Two side plates form the thigh of a walking robot, with two push-rod actuators between them. This is the left one. Datum: hip axis on the thigh's mid-plane; x outward, points as (y rear, z up). Its inner face is at x = 36; cover posts land on x = 48.

- Bearings 35 × 10 mm at (0, 0) and (0, -400), flush with the inner face; 22 mm axle heads enter from outside.
- 10 mm shoulder screws at (-44.5, -92) and (39, -274), seated at x = 40.2, and at (23, -341), seated at x = 40. Sockets need 20 mm.
- M5 screws into cross members at (-25.4, -74.4), (-18.5, -93.2), (40.2, -300), (21.4, -293.1), (5.7, -27.5), (-23, -293.4).
- M3 cover screws at (7, -46), (-12, -200), (-14, -352).
- Cable clips on x = 44, facing inward, M5 at (-3, -135), (-6.5, -300).
- Rod forces, shared by both plates: 8 kN at the first shoulder screw, 4.9 kN at the second. The third carries the knee's rocker, which the knee rod's 8 kN loads with up to 11.4 kN, shared likewise.
- 100 a year.

Bearing alignment and rod forces rule this plate. At a hundred a year, milling 12 mm 7075 from both faces needs no tooling, and both bearing seats can be bored in one set-up, so the axes stay parallel.

Each seat is 35 mm wide and 10 mm deep. A 30 mm hole goes on through, which leaves a 2 mm lip behind the outer ring and lets the axle head in. The outline keeps 5.5 mm of metal round the bearings and runs out to lobes at the two actuator screws.

Under those screw heads 4.2 mm of plate remains, of which the hole's lead-in leaves 3.8 mm to bear. Half of 8 kN on it gives 4,000 / (10 × 3.8) = 105 MPa. The rocker's screw bears on 3.6 mm and takes the largest load: 5,700 / (10 × 3.6) = 158 MPa, still under a third of 7075's yield of about 500 MPa. The M5 heads sink 6 mm, to stay inside the outer face.

Between the load points I mill two pockets 8 mm deep from the inner face. They save mass, leave a 4 mm skin, and their floors are where the cable clips stand.

The model, in CadQuery:

```python
"""Thigh plate left."""

import math
import cadquery as cq


def polar(radius, angle):
    return radius * math.cos(math.radians(angle)), radius * math.sin(math.radians(angle))


THIGH = 400
CLEARANCE = {2: 2.4, 2.5: 2.9, 3: 3.4, 4: 4.5, 5: 5.5, 8: 9}
COUNTERBORE = {2: 4.4, 2.5: 5, 3: 6.2, 4: 7.6, 5: 9.2}
SOCKET_WELL = {6: 12.5, 8: 14.5, 10: 20}  # room for a shoulder screw's head, or for the socket on its nut
DRAW = 0.4  # what a shoulder screw clamps is this much longer than its shoulder; where bushes run on it, its washer seats on the shoulder instead
LEAD_IN = 0.4
PIVOT_BEARING = (17, 35, 10)
BUSH_BORE = 10
CABLE_D = 5
JOINT_BORE = 10
FORK_HALF = 36
HIP_ANCHOR, KNEE_ANCHOR = (39, -274), (-44.5, -92)
ROCKER_PIVOT = (23, -341)
ANCHOR_BOLT = 80
STOP_BARS = [(5.7, -27.5), (-23, -293.4)]  # bars between the two plates: the hip's stop, then one of the knee's
PLATE_T = 12
POCKET_FLOOR = FORK_HALF + PLATE_T - 4
BRIDGE_SCREWS = [(-10, 24), (10, 24)]
THIGH_SHELL_SCREWS = [(7, -46), (-12, -200), (-14, -352)]
CLIP_SCREW = 8.5  # from the cable's skin


def belt(plane, circles):
    """The outline that runs anticlockwise round circles (u, v, radius); a negative radius is a hollow."""
    normals, corners = [], []
    for a, b in zip(circles, circles[1:] + circles[:1]):
        angle = math.atan2(b[1] - a[1], b[0] - a[0]) - math.acos((a[2] - b[2]) / math.dist(a[:2], b[:2]))
        normals.append(math.degrees(angle))
    for k, (u, v, radius) in enumerate(circles):
        sweep = (normals[k] - normals[k - 1]) % 360 - (360 if radius < 0 else 0)
        arc = [polar(radius, normals[k - 1] + sweep * f) for f in (0, 0.5, 1)]
        corners.append([(u + du, v + dv) for du, dv in arc])
    start, middle, end = corners[0]
    wire = plane.moveTo(*start).threePointArc(middle, end)
    for start, middle, end in corners[1:]:
        wire = wire.lineTo(*start).threePointArc(middle, end)
    return wire.close()


def bolt_holes(body, spots, d, length, draw=DRAW):
    """Reamed along x for a shoulder screw, with wells for its head and its nut."""
    face = (length + draw) / 2
    return (
        body.copyWorkplane(cq.Workplane("YZ", origin=(face, 0, 0)))
        .pushPoints(spots).circle(SOCKET_WELL[d] / 2).cutBlind(PLATE_T)
        .pushPoints(spots).cskHole(d, d + 2 * LEAD_IN, 90)
    )


CLIP_SCREWS = [(y - CABLE_D / 2 - CLIP_SCREW, z) for y, z in [(8, -135), (4.5, -300)]]
BRIDGES = [cq.Location((0, *KNEE_ANCHOR), (1, 0, 0), -70), cq.Location((0, *HIP_ANCHOR), (1, 0, 0), 160)]
PLATE_SCREWS = [*((bridge * cq.Location((0, *spot))).toTuple()[0][1:] for bridge in BRIDGES for spot in BRIDGE_SCREWS), *STOP_BARS]
THIGH_EDGE = [(0, 0, 23), (-21, -41, -10), (*KNEE_ANCHOR, 14), (-50, -135, 12), (0, -THIGH, 23), (*HIP_ANCHOR, 15)]
THIGH_POCKETS = [[(0, -62), (0, -118), (-50, -118), (-43, -188), (35, -188), (22, -62)],
                 [(-39, -212), (-31, -282), (-15, -282), (-15, -334), (10, -334), (10, -284), (20, -256), (41, -254), (37, -212)]]
POCKET_CORNER = 7

inner, outer = FORK_HALF, FORK_HALF + PLATE_T
pivots = [(0, 0), (0, -THIGH)]
inside = cq.Workplane("YZ", origin=(inner, 0, 0))
outside = cq.Workplane("YZ", origin=(outer, 0, 0))

part = belt(inside, THIGH_EDGE).extrude(PLATE_T)

# Bearing seats, with a lead-in
part = part.copyWorkplane(inside).pushPoints(pivots).circle(PIVOT_BEARING[1] / 2).cutBlind(PIVOT_BEARING[2])
part = (
    part.faces("<X").edges("%CIRCLE")
    .filter(lambda e: abs(e.radius() - PIVOT_BEARING[1] / 2) < 1e-3)
    .chamfer(LEAD_IN)
)

for pocket in THIGH_POCKETS:
    part = part.cut(
        cq.Workplane("YZ", origin=(inner, 0, 0))
        .polyline(pocket).close().extrude(POCKET_FLOOR - inner)
        .edges("|X").fillet(POCKET_CORNER)
    )

part = (
    part.copyWorkplane(outside)
    .pushPoints(CLIP_SCREWS).hole(5)
    .pushPoints(pivots).hole(PIVOT_BEARING[1] - 5)
    .pushPoints(PLATE_SCREWS).cboreHole(CLEARANCE[5], COUNTERBORE[5], 6)
    .pushPoints(THIGH_SHELL_SCREWS).hole(3)
)
part = bolt_holes(part, [KNEE_ANCHOR, HIP_ANCHOR], JOINT_BORE, ANCHOR_BOLT)
part = bolt_holes(part, [ROCKER_PIVOT], BUSH_BORE, ANCHOR_BOLT, 0)

result = part
```
